Each folding arm of a drone lies in a cast fork, and a spring-loaded lever at the fork's tip hooks onto it. This part carries the lever. From the fork's tip on the arm's axis, the fork is outside a round-backed U of 27.8 mm radius, widening by 0.5° toward its root. The lever stands 1.5 mm ahead of the tip and turns on a shoulder screw, 8 × 30 mm with M6, 38.6 mm to one side and 10 mm toward the U's back; 10 mm of the shoulder is left for this part. The spring's foot presses with 38 N, or 80 N with the lever open, 32.5 mm toward the back, 9 mm to the side and 9 mm ahead. The lever needs a stop at 23° open. Its hook pulls across the arm with 820 N. A third of the arms have the lever on the other side, and some arms press on the U's back. Six an aircraft, 6,000 a year, in spray.

Making every feature on both sides lets one casting serve all arms. It is a U-shaped band, 13.5 mm long and about 4.4 mm thick, with a matching taper inside so that it slips onto the fork's tip with an even gap.

On each side a 17 mm boss can hold the lever's screw in a reamed 8 mm seat, 11 mm deep, with M6 thread beyond. The ground shoulder, not the thread, carries the hook's pull. That pull acts about 6 mm in front of the seat; direct load and tilt together press with about 80 MPa at the seat's mouth, half of A380's yield.

One of two shelves on the back carries the spring, on the head of a screw, and a curved lug on the rim stops the open lever.

The collar is bonded to the fork and located by one M3 screw. This stands 33° aside from the back, where the arm presses, so the hole does not weaken that spot. Die casting suits 6,000 a year; only seats and screw holes are machined, then the piece is painted with these and its inside masked, since paint would choke the seats and weaken the bond.

The inside clears the fork by 0.25 mm a side, which the adhesive fills. Two raw castings of this width can differ by 0.2 mm, which still leaves 0.15 mm a side. With a gap of only 0.05 mm, at 0.5° the collar would stick about 6 mm short of its place, and the M3 screw would miss its thread.

The part in CadQuery (millimetres):

```python
"""Lock collar. x runs along the arm from its hinge bolt, so that the fork's tip lies at x = 61.5; the U's back faces -y."""

import math
import cadquery as cq

KNUCKLE_R = 23
KNUCKLE_DRAFT = 0.75
FORK_TIP = 61.5
FORK_PLAY = 0.55
FORK_WALL = 3.4
FORK_DRAFT = 0.5
FORK_FRONT = 26
FORK_IN = KNUCKLE_R + FORK_PLAY
FORK_OUT = FORK_IN + FORK_TIP * math.tan(math.radians(KNUCKLE_DRAFT)) + FORK_WALL
COLLAR_FROM, COLLAR_T = 48, 4.3
COLLAR_SCREW_TURN = 33  # the collar's screw stands aside from the cradle's back, on which some arms bear
LEVER_Y = -10
LEVER_Z = 38
LEVER_W = 15.2
CLOSER_Y = -32.5
CLOSER_Z = 9
CLOSER_D = 10
LEVER_X = FORK_TIP + 1.5
CLOSER_X = LEVER_X + LEVER_W / 2
ECCENTRIC = 0.6
LOCK_PIN_D = 8
LOCK_SEAT = 11
LOCK_BOSS_D = 17
LOCK_BOSS_L = 22
CLEAR = {3: 3.4, 4: 4.5, 5: 5.5, 6: 6.6, 8: 8.4}
BOTH = (1, -1)


def sin(a):
    return math.sin(math.radians(a))


def cos(a):
    return math.cos(math.radians(a))


def tan(a):
    return math.tan(math.radians(a))


def peg(d, at, along, length, draft=0):
    """A cylinder, or a cone that narrows by its draft from d at its foot."""
    at, along = cq.Vector(at), cq.Vector(along)
    if draft:
        solid = cq.Solid.makeCone(d / 2, d / 2 - length * tan(draft), length, at, along)
    else:
        solid = cq.Solid.makeCylinder(d / 2, length, at, along)
    return cq.Workplane(obj=solid)


def drafted(wire, length, draft):
    """A prism along x that narrows by its draft."""
    far = wire.offset2D(-length * tan(draft), "intersection")[0].moved(cq.Location((length, 0, 0)))
    return cq.Workplane(obj=cq.Solid.makeLoft([wire, far]))


def across(x):
    """Sketches across the arm: (y, z) at x."""
    return cq.Workplane("YZ", origin=(x, 0, 0))


def cradle(r, front, corner):
    """A section that is round at the back and square toward +y."""
    return (
        across(COLLAR_FROM)
        .moveTo(0, r)
        .threePointArc((-r, 0), (0, -r))
        .lineTo(front - corner, -r)
        .tangentArcPoint((front, corner - r), relative=False)
        .lineTo(front, r - corner)
        .tangentArcPoint((front - corner, r), relative=False)
        .close()
        .val()
    )


COLLAR_SCREW_X, COLLAR_SCREW_WAY = (COLLAR_FROM + FORK_TIP) / 2, cq.Vector(0, -cos(COLLAR_SCREW_TURN), sin(COLLAR_SCREW_TURN))


def collar_screw(r):
    """On the axis of the collar's screw, this far from the arm's."""
    return cq.Vector(COLLAR_SCREW_X, 0, 0) + COLLAR_SCREW_WAY * r


COLLAR_IN = FORK_OUT + 0.25  # the adhesive fills this gap, which lets any two raw castings slip together
COLLAR_BACK = COLLAR_IN + COLLAR_T
PIVOT_SCREW_Z = LEVER_Z + ECCENTRIC


def collar_room():
    length = FORK_TIP - COLLAR_FROM
    return drafted(cradle(COLLAR_IN + length * tan(FORK_DRAFT), 2 * FORK_FRONT, 2), length + 5, FORK_DRAFT)


def lever_boss():
    r = LOCK_BOSS_D / 2
    top = PIVOT_SCREW_Z + r
    corners = [(LEVER_Y + r + 2, 27), (LEVER_Y + r, top), (LEVER_Y - r, top), (LEVER_Y - r - 2, 24)]
    wire = across(COLLAR_FROM).polyline(corners).close().val()
    wire = wire.fillet2D(r - 0.5, [v for v in wire.Vertices() if v.Z > LEVER_Z])
    return drafted(wire, LEVER_X - COLLAR_FROM, 1)


def arc_slot(x, r, middle, half_angle, width):
    """A slot across the arm, bent about its axis."""
    start, end = middle - half_angle, middle + half_angle
    inner, outer = r - width / 2, r + width / 2

    def polar(radius, a):
        return radius * cos(a), radius * sin(a)

    def cap(a, way):
        """The middle of the slot's round end."""
        y, z = polar(r, a)
        return y - way * width / 2 * sin(a), z + way * width / 2 * cos(a)

    return (
        across(x)
        .moveTo(*polar(outer, start))
        .threePointArc(polar(outer, middle), polar(outer, end))
        .threePointArc(cap(end, 1), polar(inner, end))
        .threePointArc(polar(inner, middle), polar(inner, start))
        .threePointArc(cap(start, -1), polar(outer, start))
        .close()
        .val()
    )


def lever_stop():
    """A curved lug on the collar's rim, on whose end the open lever's heel lands."""
    length, width = 8, 3.8
    foot = arc_slot(FORK_TIP, COLLAR_IN + 2, 180 - 47.5, 6, width)
    end = arc_slot(FORK_TIP + length, COLLAR_IN + 2, 180 - 47.5, 6, width - 2 * length * tan(2))
    return cq.Workplane(obj=cq.Solid.makeLoft([foot, end], True))


def closer_seat():
    """A shelf on the collar's back, on which the lever's spring stands."""
    inside = 0.1 - COLLAR_IN
    back = 2 * CLOSER_Y - inside - 0.8
    shelf = (
        across(COLLAR_FROM)
        .polyline([(back, 4), (inside, 4), (inside, CLOSER_Z + 0.3), (back, CLOSER_Z + 0.3)])
        .close()
        .val()
    )
    shelf = shelf.fillet2D(1, shelf.Vertices())
    return drafted(shelf, CLOSER_X + CLOSER_D / 2 + 0.5 - COLLAR_FROM, 1)


def lock_collar_blank():
    """Carries the lever at the fork's tip. It is a piece of its own so that the fork leaves its die"""
    collar = drafted(cradle(COLLAR_BACK + 0.3, FORK_FRONT - 4, 2), FORK_TIP - COLLAR_FROM, 1)
    boss_end = peg(LOCK_BOSS_D - 3, (COLLAR_FROM, LEVER_Y, PIVOT_SCREW_Z), (-1, 0, 0), COLLAR_FROM + LOCK_BOSS_L - LEVER_X, 3)
    for lug in (lever_boss(), boss_end, lever_stop(), closer_seat()):
        collar = collar.union(lug).union(lug.mirror("XY"))
    collar = collar.cut(collar_room())
    for s in BOTH:
        collar = collar.cut(peg(4, (COLLAR_FROM, LEVER_Y - 6, s * 29), (1, 0, 0), 11, 3))
    return collar


result = lock_collar_blank()

for s in BOTH:
    # the seat and the tapped hole of the lever's screw
    result = result.cut(peg(LOCK_PIN_D, (LEVER_X, LEVER_Y, s * PIVOT_SCREW_Z), (-1, 0, 0), LOCK_SEAT))
    result = result.cut(peg(6, (LEVER_X - LOCK_SEAT, LEVER_Y, s * PIVOT_SCREW_Z), (-1, 0, 0), LOCK_BOSS_L - LOCK_SEAT + 2))
    # the tapped hole through the spring's shelf
    result = result.cut(peg(4, (CLOSER_X, CLOSER_Y, s * CLOSER_Z), (0, 0, -s), 6.5))

result = result.cut(peg(CLEAR[3], collar_screw(COLLAR_BACK + 0.5), COLLAR_SCREW_WAY * -1, 8))
```
